- Carries the turning bar of a pair of loupes, and hangs from a link by a friction hinge.
- Datum: bar axis at mid-length; x across, wearer behind.
- Shaft 4.95 mm. Arm flanges 9.8 mm across, inner faces at x = ±9.4.
- At −x: shim 10 × 0.5. At +x: coil spring 8.4 across, 6.4 long, 32 N, then a 0.3 washer. Its two tangs, 1.6 wide, at radius 4.5 to 4.8, reach 2.0 inward from the flange and must not turn.
- Stop pin 2.5, at x = 0, out to radius 5.3. It sweeps from 85° to 210°, measured from the top toward the wearer; 1 N m at each end.
- Hinge: M2 screw 7.7 behind, 9.5 above; fork faces at x = ±5.5. At +x a disc spring (bore 3.2, 0.4 high) and a 0.3 washer, whose 1.6 × 0.3 tang sits 4.2 from the screw toward the datum. At −x a 0.3 shim, bore 4. The hub swings 74° forward and 120° back on this screw, and stops against the link at both ends.
- A lamp slides on in front, from above.
- 4,000 a year.

I mould this in PA6-GF30 along the bar axis, with side cores. The bore is cored, then reamed to 5.0 mm, which leaves the shaft 0.05 mm of play.

The body is 12 mm across and 21 mm long. Its end mouths of 10.1 mm clear the arm flanges by 0.15 mm all round, so that the shaft alone locates the arms, and leave a wall of about 0.86 mm. The −x floor lies at 8.9, so the 0.5 shim meets the flange at 9.4. On the other side a 9 mm pocket, with its floor at x = 2.7, seats the spring. Two keyways 1.7 mm wide hold the washer's tangs.

The stop window is 3.1 mm wide for the 2.5 mm pin, and its ends are the stops.

The hinge lug is 10 mm wide and sits 0.2 mm toward −x, because the disc spring takes more room at +x. Short spigots centre the disc and the shim. A 1.7 mm hole keys the friction washer.

The lamp shoe is a 6.5 mm wide plate on a narrow rib, closed at the bottom.

CAD program (OpenSCAD, mm):

```openscad
// Hub.

$fn = 96;
eps = 0.01;

DRAFT = 0.5;  // on mouldings: the least draft
EDGE = 0.4;  // and the radius of edges
BEVEL = 0.1;
PLAY = 0.05;  // off the radius of the hinge spigots
HUB_D = 12;
HUB_L = 21;
HUB_MOUTH_D = 10.1;
HUB_MOUTH_L = 1.6;
JOURNAL_D = 5;
COIL_FITTED = 6.4;
COIL_ROOM_D = 9;
THRUST_T = 0.5;
KEYWAY_W = 1.7;
KEYWAY_L = 1.5;
TILT = [-30, 95];
STOP_LEAN = 115;
STOP_PIN_D = 2.5;
STOP_SLOT_W = 3.1;
LUG_T = 4.2;
LUG_R = 3.1;
LUG_BLEND = 2;
PAD_W = 5.6;
PAD_DEPTH = 0.2;
POCKET_Y = 1.2;
POCKET_L = 1.5;
POCKET_DEPTH = 2.6;
POCKET_LEAN = -25;
SHOE_W = 6.6;
SHOE_RIB_W = 2.6;
SHOE_RIB_H = 0.2;
SHOE_TRACK = [-2.4, 2];
SHOE_R = 1.1;
SHOE_FOOT = [-10.1, -2.5];
SHOE_FLOOR = -1;
SHOE_KNEE = [-9.9, 2.2];
SHOE_TOP = [-9.3, 5.7];
SHOE_T = 1.25;
HUB_FLOOR = HUB_L / 2 - HUB_MOUTH_L;
ARM_ROOT = HUB_FLOOR + THRUST_T;
LOWER = [7.7, 9.5];
KNUCKLE_W = 10;
BOLT_HOLE_D = 2.2;
KNUCKLE_R = 3.2;
DISC_BORE = 3.2;
DISC_FITTED = 0.4;
RUB_T = 0.3;
RUB_BORE = 4;
TANG_AT = 4.2;
TANG_H = 2;
TANG_HOLE_D = 1.7;
COIL_AT = ARM_ROOT - RUB_T - COIL_FITTED;
FORK_GAP = KNUCKLE_W + DISC_FITTED + 2 * RUB_T;
KNUCKLE_X = -DISC_FITTED / 2;

bore = JOURNAL_D;

// the lug's sides blend into its round end
lug_l = norm(LOWER);
blend_x = lug_l - sqrt(pow(LUG_R + LUG_BLEND, 2) - pow(LUG_T / 2 + LUG_BLEND, 2));

// What a drafted face gives way over a height.
function draft(h) = h * tan(DRAFT);

// Stands a profile in y and z, with its height along x.
module along_x() {
    rotate([90, 0, 90]) children();
}

// As along_x, with the profile's x axis toward the lower hinge.
module along_lug() {
    along_x() rotate([0, 0, atan2(LOWER[1], LOWER[0])]) children();
}

module both_ways() {
    children();
    mirror([0, 0, 1]) children();
}

// A convex profile, extruded h each way and narrowing toward both ends.
module drafted(h) {
    hull() {
        linear_extrude(eps, center = true) children();
        linear_extrude(2 * h, center = true) offset(delta = -draft(h)) children();
    }
}

// At (0, y, z), with the z axis leaning so many degrees from the top toward the wearer.
module leaning(lean, y = 0, z = 0) {
    translate([0, y, z]) rotate([-lean, 0, 0]) children();
}

// The room that the stop pin sweeps through the back of the hub.
module stop_window() {
    leans = [STOP_LEAN + TILT[1], STOP_LEAN + (TILT[0] + TILT[1]) / 2, STOP_LEAN + TILT[0]];
    corners = [for (a = leans) 4 * HUB_D * [sin(a), cos(a)]];
    along_x()
        linear_extrude(STOP_SLOT_W, center = true)
            offset(delta = STOP_PIN_D / 2)
                polygon(concat([[0, 0]], corners));
}

// The skin of a round, ahead of and above a corner.
module shallow_pad(centre, radius, corner, width) {
    along_x()
        linear_extrude(width, center = true)
            difference() {
                translate([corner[0] - LUG_T, corner[1]]) square(LUG_T);
                translate(centre) circle(r = radius - PAD_DEPTH);
            }
}

// A plate on a rib, closed at the bottom: a lamp slides on from above.
module lamp_shoe() {
    root = -HUB_D / 3;
    back = [[root, SHOE_FOOT[1]], [root, SHOE_TOP[1]]];
    above = 2 * SHOE_TOP - SHOE_KNEE + [SHOE_T, 0];
    room = [
        [SHOE_FOOT[0] + SHOE_T, SHOE_FLOOR], SHOE_KNEE + [SHOE_T, 0], above,
        [0, above[1]], [0, SHOE_FLOOR]
    ];
    room_h = SHOE_W / 2 + 2 * eps;

    intersection() {
        along_x() difference() {
            // only the foot is rounded
            drafted(SHOE_W / 2) hull() {
                polygon(concat([SHOE_TOP, SHOE_KNEE], back));
                offset(r = SHOE_R) offset(delta = -SHOE_R)
                    polygon(concat([SHOE_TOP, SHOE_KNEE, SHOE_FOOT], back));
            }
            // the room behind the plate widens toward the sides
            both_ways() hull()
                for (p = room)
                    translate([p[0], p[1], -eps]) cylinder(h = room_h, r1 = 0, r2 = draft(room_h));
        }
        // outline
        translate([0, 0, (SHOE_TOP[1] + SHOE_FOOT[1]) / 2])
            rotate([90, 0, 0])
                linear_extrude(HUB_D)
                    offset(r = SHOE_R)
                        square([
                            SHOE_W - BEVEL - 2 * SHOE_R,
                            SHOE_TOP[1] - SHOE_FOOT[1] - 2 * BEVEL - 2 * SHOE_R
                        ], center = true);
    }

    // rib
    along_x() linear_extrude(SHOE_RIB_W, center = true) {
        intersection() {
            circle(r = HUB_D / 2 + SHOE_RIB_H);
            translate([POCKET_Y - HUB_D, SHOE_FLOOR]) square(HUB_D);
        }
        translate([SHOE_KNEE[0] + SHOE_T / 2, SHOE_FLOOR - EDGE])
            square([HUB_D / 2, SHOE_KNEE[1] - SHOE_FLOOR + 2 * EDGE]);
    }
}

// On the fork face at +x, looking along the screw toward -x; x leads from the screw to the washer's tang.
module lower_hinge() {
    along_lug() translate([lug_l, 0, FORK_GAP / 2]) rotate([0, 180, 0]) children();
}

// They centre the washer and the disc on one side, and the shim on the other.
module knuckle_spigots() {
    lower_hinge() {
        translate([0, 0, BEVEL])
            cylinder(h = KNUCKLE_R, r = DISC_BORE / 2 - PLAY);
        translate([0, 0, FORK_GAP - BEVEL - KNUCKLE_R])
            cylinder(h = KNUCKLE_R, r = RUB_BORE / 2 - PLAY);
    }
}

module knuckle_holes() {
    lower_hinge() {
        cylinder(h = FORK_GAP, d = BOLT_HOLE_D);
        translate([TANG_AT, 0, 0]) cylinder(h = TANG_H + RUB_T, d = TANG_HOLE_D);
    }
}

module barrel() {
    end_r = HUB_D / 2 - draft(HUB_L / 2);
    along_x() rotate_extrude() intersection() {
        offset(r = EDGE / 2) offset(delta = -EDGE / 2)
            polygon([
                [HUB_D / 2, 0], [end_r, HUB_L / 2], [-end_r, HUB_L / 2],
                [-HUB_D / 2, 0], [-end_r, -HUB_L / 2], [end_r, -HUB_L / 2]
            ]);
        translate([0, -HUB_L]) square([HUB_D, 2 * HUB_L]);
    }
}

module lug() {
    blend_y = LUG_T / 2 + LUG_BLEND;
    blend_h = KNUCKLE_W / 2 + 2 * eps;
    translate([KNUCKLE_X, 0, 0]) along_lug() {
        drafted(KNUCKLE_W / 2) translate([0, -LUG_T / 2]) square([lug_l, LUG_T]);
        drafted(KNUCKLE_W / 2) translate([lug_l, 0]) circle(r = LUG_R);
        // the blends are hollowed out of a wedge between their centres and the round end's
        difference() {
            linear_extrude(KNUCKLE_W, center = true)
                polygon([[blend_x, -blend_y], [lug_l, 0], [blend_x, blend_y]]);
            both_ways()
                for (y = [-blend_y, blend_y])
                    translate([blend_x, y, -eps])
                        cylinder(h = blend_h, r1 = LUG_BLEND, r2 = LUG_BLEND + draft(blend_h));
        }
    }
}

// two keyways for the right washer's tangs
module keyways() {
    along_x()
        translate([0, 0, HUB_FLOOR - THRUST_T - KEYWAY_L])
            linear_extrude(KEYWAY_L + eps)
                intersection() {
                    circle(d = HUB_MOUTH_D);
                    square([KEYWAY_W, HUB_D], center = true);
                }
}

module hub() {
    difference() {
        union() {
            difference() {
                union() {
                    barrel();
                    lug();
                    knuckle_spigots();
                }
                shallow_pad([0, 0], HUB_D / 2, SHOE_TRACK, SHOE_W);
                shallow_pad(LOWER, LUG_R, [LOWER[0], LOWER[1] + LUG_R / 3], PAD_W);
            }
            lamp_shoe();
        }

        // cores out the root of the lug
        leaning(POCKET_LEAN, POCKET_Y, HUB_D / 2)
            cube([SHOE_RIB_W, POCKET_L, 2 * POCKET_DEPTH], center = true);
        stop_window();

        along_x() {
            cylinder(h = 2 * HUB_L, d = bore, center = true);

            translate([0, 0, -HUB_FLOOR - HUB_L]) cylinder(h = HUB_L, d = HUB_MOUTH_D);
            // the right washer floats on the spring
            translate([0, 0, HUB_FLOOR - THRUST_T]) cylinder(h = HUB_L, d = HUB_MOUTH_D);

            translate([0, 0, COIL_AT])
                cylinder(h = COIL_FITTED, r1 = COIL_ROOM_D / 2, r2 = COIL_ROOM_D / 2 + draft(COIL_FITTED));
        }

        keyways();
        knuckle_holes();
    }
}

hub();
```
